Two of these springs lift the lid of a bench centrifuge when its latch lets go, and hold it open: 10,000 a year. The lid's weight gives 45 N mm about the hinge when shut and 29 N mm when open at 53°. Together the springs must beat that by about a third, no more, so that the lid rises gently.

Each sits round a 3 mm hinge pin, in a 6.4 mm gap between the lid's arm and a fixed rib. From the pin's axis: a fixed stop lies 9 to 11 mm behind, its underside 0.9 mm up at the near edge. The shut lid's underside lies 9.4 mm up at 15 mm in front, and turns with the lid.

A torsion coil round the pin fits the gap and needs no anchor: one leg bears up under the fixed stop, the other under the lid.

The wire is 0.6 mm spring steel, wound on a 4.45 mm mean diameter. The coil tightens to 4.3 mm when fitted with the lid open and to 4.2 mm as the lid shuts, which still leaves a 3.6 mm bore round the 3 mm pin. Seven and a half turns at 0.65 mm pitch make a body 5.5 mm long in the 6.4 mm gap. With the lid shut they have become just under eight, which take up 5.4 mm when they touch, so they don't bind. The legs are 12 and 17.3 mm, straight, so no hooks have to be bent.

With its legs counted, the spring gives about 11 N mm per radian. Preloaded to 19 N mm with the lid open, it reaches 29.5 N mm shut. A pair gives 38 and 59 N mm, 31% above the lid's weight at both ends. Bending stress shut is 32 × 29.5 / (π × 0.6³) = 1,390 MPa, which is why it must be spring wire.

The program draws the free spring, not the shape that it takes when fitted with the lid open. Wound to that shape it would be slack there, and a pair would give only 21 N mm shut against the lid's 45, so the lid would not rise. At 11.4 N mm per radian the 19 N mm preload takes 1.67 rad, or 96°. The free spring therefore has 7.54 turns, and its legs are 16° apart where the fitted ones stand 112° apart.

The part in FreeCAD (millimetres):

```python
"""Lid spring as wound, before it is fitted. The pin's axis is z; y points forward and 10° up, x up and 10° back."""

import FreeCAD as App
import Part
from FreeCAD import Vector

COIL_WIRE = 0.6
COIL_R = 2.225  # tightens to 2.15 when fitted with the lid open
COIL_PITCH = 0.65
COIL_TURNS = 8
FIXED_LEG, FIXED_LEG_ANGLE, LID_LEG, LID_LEG_ANGLE = 12, 10, 17.3, 78
PRELOAD = 96  # degrees that the spring is wound up when fitted with the lid open
COIL_SWEEP = 360 * COIL_TURNS + FIXED_LEG_ANGLE - LID_LEG_ANGLE - PRELOAD

coil = Part.makeHelix(COIL_PITCH, COIL_PITCH * COIL_SWEEP / 360, COIL_R).Edges[0]
coil_start = coil.valueAt(coil.FirstParameter)
coil_end = coil.valueAt(coil.LastParameter)

leg_start = Vector(COIL_R, -FIXED_LEG, 0)
leg = Part.makeLine(leg_start, coil_start)
lid_dir = App.Rotation(Vector(0, 0, 1), COIL_SWEEP).multVec(Vector(0, 1, 0))
lid_leg = Part.makeLine(coil_end, coil_end + lid_dir * LID_LEG)

path = Part.Wire([leg, coil, lid_leg])
profile = Part.Wire(Part.makeCircle(COIL_WIRE / 2, leg_start, Vector(0, 1, 0)))
spring = path.makePipeShell([profile], True, True)  # solid, Frenet

result = spring
Part.show(result)
```
